Enamelled wire is wound tightly round the steel teeth of a small stator, whose punched edges would cut it. One of these goes on each end of the stack.
- Stack: 8 long, bore 37, nine teeth 5 wide at 40° pitch; slots from radius 20 to 26.5, corners rounded 0.3, open to the bore through 2 mm mouths.
- Wire: 0.5 mm, 22 turns on each tooth, laid in through the mouths, later varnished.
- A magnet ring, 36 across, turns inside the bore.
- At one end the part sits in a room 56 across, where plate and coil together have 5 mm.
- It must not shift across the stack or turn on it while the coils are wound.
- Motor interior, over 100 °C.
- 3,000 a year.

Nine thin sleeves on one plate can only sensibly be moulded. PBT with 30% glass stands the heat and stays stiff in thin walls. The mould parts under the plate, with the gate at its rim. With parallel walls the sleeves would drag in the mould, so they taper by 0.5° toward their ends, inside and out. Over their 3 mm that moves each face by only 0.03 mm. The cores of the openings draw out through the plate, whose own 1.2 mm is short enough to stay straight.

The plate is 1.2 mm thick and covers the teeth. Its 55 mm outside just passes the slots' bottoms and clears the 56 mm room; its 38 mm bore stays behind the stack's. With 2.7 mm of coil on top it takes 3.9 of the 5 mm.

Sleeves 3 mm long reach into the slots with 0.05 mm of play at the plate, and 0.08 at their ends, and hold the part in place for winding. Their walls are 0.87 mm. Two insulators leave the middle 2 mm of each slot unlined, but the wire is pulled straight from sleeve to sleeve and stays nearly 1 mm off the steel.

Each sleeve is open at the slot's mouth, so the wire can enter. The plate's edges are rounded to 0.5 mm where the wire turns over them.

CAD program (CadQuery, mm):

```python
"""Tacho insulator."""

import math
import cadquery as cq

PUNCH_CORNER = 0.3
TACHO_BORE = 37
TACHO_TEETH, TACHO_TOOTH, TACHO_TIP_R, TACHO_YOKE_R, TACHO_MOUTH = 9, 5, 20, 26.5, 2
INSULATOR_D, INSULATOR_BORE, INSULATOR_T, INSULATOR_WALL, INSULATOR_L, INSULATOR_PLAY, INSULATOR_EDGE = 55, 38, 1.2, 0.9, 3, 0.05, 0.5
INSULATOR_DRAFT = 0.5  # of the sleeves, inside and out
PITCH = 360 / TACHO_TEETH


def polar(r, angle):
    return (r * math.cos(math.radians(angle)), r * math.sin(math.radians(angle)))


def tacho_slot(inset=0, corner=0):
    """The slot between the teeth at 0 and at 40 degrees, or the room in it behind a lining of that thickness."""
    tip, yoke = TACHO_TIP_R + inset, TACHO_YOKE_R - inset
    half_tooth = TACHO_TOOTH / 2 + inset
    a_tip = math.degrees(math.asin(half_tooth / tip))
    a_yoke = math.degrees(math.asin(half_tooth / yoke))
    slot = (
        cq.Sketch()
        .segment(polar(tip, a_tip), polar(yoke, a_yoke))
        .arc(polar(yoke, a_yoke), polar(yoke, PITCH / 2), polar(yoke, PITCH - a_yoke))
        .segment(polar(yoke, PITCH - a_yoke), polar(tip, PITCH - a_tip))
        .arc(polar(tip, PITCH - a_tip), polar(tip, PITCH / 2), polar(tip, a_tip))
        .assemble()
    )
    if corner:
        slot = slot.vertices().fillet(corner).reset()
    return slot


TACHO_LINING = INSULATOR_PLAY + INSULATOR_WALL  # from the steel to the wire, at the sleeves' ends

lean = INSULATOR_L * math.tan(math.radians(INSULATOR_DRAFT))  # how far the draft moves a face, which also comes off the walls
root_lining = TACHO_LINING - lean  # the openings are wider at the plate, where their cores draw out
sleeve_end = cq.Location(cq.Vector(0, 0, -INSULATOR_L))

sleeve = (
    cq.Workplane("XY")
    .placeSketch(
        tacho_slot(INSULATOR_PLAY, PUNCH_CORNER),
        tacho_slot(INSULATOR_PLAY + lean, PUNCH_CORNER - lean).moved(sleeve_end),
    )
    .loft()
)

# the mouth, drafted in the sleeve and straight through the plate
mouth = TACHO_MOUTH / 2 + INSULATOR_PLAY + lean
mouth_l = 2 * (TACHO_TIP_R - TACHO_BORE / 2 + 1)
mouth_cut = (
    cq.Workplane("YZ", origin=(TACHO_TIP_R - mouth_l / 2, 0, 0))
    .polyline([
        (-mouth, 2 * INSULATOR_T),
        (-mouth, 0),
        (-mouth + lean, -INSULATOR_L),
        (mouth - lean, -INSULATOR_L),
        (mouth, 0),
        (mouth, 2 * INSULATOR_T),
    ])
    .close()
    .extrude(mouth_l)
    .rotate((0, 0, 0), (0, 0, 1), PITCH / 2)
)

window = (
    cq.Workplane("XY")
    .placeSketch(tacho_slot(root_lining), tacho_slot(root_lining + lean).moved(sleeve_end))
    .loft()
)
plate_window = (
    cq.Workplane("XY")
    .placeSketch(tacho_slot(root_lining))
    .extrude(2 * INSULATOR_T)  # straight through the plate
)

insulator = (
    cq.Workplane("XY")
    .circle(INSULATOR_D / 2)
    .circle(INSULATOR_BORE / 2)
    .extrude(INSULATOR_T)
)
for i in range(TACHO_TEETH):
    insulator = insulator.union(sleeve.rotate((0, 0, 0), (0, 0, 1), i * PITCH))
for i in range(TACHO_TEETH):
    for tool in (window, plate_window, mouth_cut):
        insulator = insulator.cut(tool.rotate((0, 0, 0), (0, 0, 1), i * PITCH))

# the long straight edges are the flanks, the short ones the mouths
result = (
    insulator.faces(">Z")
    .edges("%LINE")
    .filter(lambda edge: edge.Length() > 3)
    .fillet(INSULATOR_EDGE)  # where the wire turns
)
```
